At the end of a robot's wrist, this part joins the last joint's output to the tool flange. From the joint's seam at z = 0, with the tool toward −z, the output has a spigot 81.94 mm across that ends at z = −8, a shoulder at z = 2.5, a 3 mm dowel at −1.5 and 16 radial M4 threads at −3.5, with the dowel midway between two of them, while the joint's housing overhangs it with a 91 mm bore above z = 0.6. The tool flange brings a neck of 87.94 mm up to z = −13.5 with 12 M3 threads on a 73 mm circle, one in line with the dowel, and a light ring of 96 mm fills the space below z = −15; wires need a 60 mm opening, and an 8 mm wide, 3 mm thick rubber ring must cover the radial screws flush at 96 mm. It holds 20 kg centred 165 mm below the seam, about 45 N m in a stop, and up to 107 N m of torque; yearly need 500.

The collar is a short round part in plain view, so it is turned from 6061-T6 tube and polished.

An 82 mm socket takes the spigot, and a slot takes its dowel. Sixteen M4 screws grip with about 16 × 0.7 = 11 kN by friction. The load asks √(90² + 107²) / 41 mm, or 3.4 kN. The socket runs on 2.5 mm under the housing at 90 mm across, which leaves 0.5 mm of air and puts more metal between the screws and the edge.

Below the socket a 4.5 mm floor holds 12 countersunk M3 screws to the tool flange. Their heads stay under the floor, clear of the spigot. A recess of 88 mm, 1.5 mm deep, centres the flange's neck. The middle stays open at 64 mm for the wires.

The model, in OpenSCAD:

```openscad
// Tool collar.

$fn = 96;
FINE = 360; // facets of the large turned faces
eps = 0.01;

CLEARANCE = [[2.5, 2.9], [3, 3.4], [4, 4.5], [5, 5.5], [6, 6.6], [10, 11]];
SUNK_HEAD = 2.24; // ISO 10642 head, in thread diameters
SINK = 0.1; // countersunk heads lie so far under their face
BUTTON_HEAD = 0.55; // height of an ISO 7380 head, in thread diameters
SPOT_FACE = [[3, 6.2], [4, 8.2], [5, 10.2], [6, 11.2]]; // flat seats for these heads
LEAD = 0.5; // lead-in chamfer

// A spigot in a socket, clocked by a dowel, with a ring of radial screws
// on sunk flat seats under a band; z = 0 is the band's edge.
r = 48; // outside
band = 8; // width of the band
bore = 41; // radius of the socket
depth = 8; // of the spigot's end
screw = 4;
count = 16;
screw_at = 3.5; // with the lip, 1.5 diameters or more from the socket's mouth
pin = 3;
band_t = 3;
lip = 2.5; // the socket runs on so far under the skirt of the next joint

seat = r - band_t; // radius under the band
slot_w = pin + 0.02;
slot_depth = 2 * pin;
floor_r = seat - BUTTON_HEAD * screw; // radius under the heads

LIGHT_TOP = -15;
TOOL_NECK_R = 44;
TOOL_TOP = -13.5;
TOOL_ROOM = 32;
TOOL_SCREW_R = 36.5;
TOOL_SCREWS = 12;
EDGE = 0.3;

COLLAR_FLOOR = -depth - 1;

module countersunk(d, depth) {
    hole = lookup(d, CLEARANCE) / 2;
    mouth = SUNK_HEAD * d / 2 + SINK;
    clear = 0.15;
    rotate_extrude()
        polygon([
            [0, -depth - eps], [hole, -depth - eps], [hole, hole - mouth],
            [mouth + clear, clear], [0, clear]
        ]);
}

// Places on a cylinder, their z pointing outward.
module coupling_screws() {
    for (k = [0 : count - 1])
        rotate([0, 0, (k + 0.5) * 360 / count])
            translate([floor_r, 0, -screw_at])
                rotate([0, 90, 0])
                    children();
}

// Bore, band seat, dowel slot and screw holes of a socket whose mouth looks along +z.
module cut_socket() {
    rotate_extrude($fn = FINE)
        polygon([
            [0, lip + eps], [bore + LEAD, lip + eps], [bore + LEAD, lip],
            [bore, lip - LEAD], [bore, -depth - 1], [0, -depth - 1]
        ]);

    rotate_extrude($fn = FINE)
        translate([seat, -band])
            square([band_t + 1, band + lip + eps]);

    translate([2 * bore - r, -slot_w / 2, lip - slot_depth])
        cube([2 * (r - bore), slot_w, slot_depth + eps]);

    coupling_screws() {
        cylinder(d = lookup(screw, SPOT_FACE), h = screw);
        translate([0, 0, -(floor_r - bore + 1)])
            cylinder(d = lookup(screw, CLEARANCE), h = floor_r - bore + 1 + eps);
    }
}

module collar() {
    difference() {
        rotate_extrude($fn = FINE)
            polygon([
                [TOOL_ROOM, lip], [r, lip],
                [r, LIGHT_TOP + EDGE], [r - EDGE, LIGHT_TOP],
                [TOOL_NECK_R + EDGE, LIGHT_TOP], [TOOL_NECK_R, LIGHT_TOP + EDGE],
                [TOOL_NECK_R, TOOL_TOP], [TOOL_ROOM, TOOL_TOP]
            ]);

        cut_socket();

        for (k = [0 : TOOL_SCREWS - 1])
            rotate([0, 0, 30 + k * 360 / TOOL_SCREWS])
                translate([TOOL_SCREW_R, 0, COLLAR_FLOOR])
                    countersunk(3, COLLAR_FLOOR - TOOL_TOP);
    }
}

collar();
```
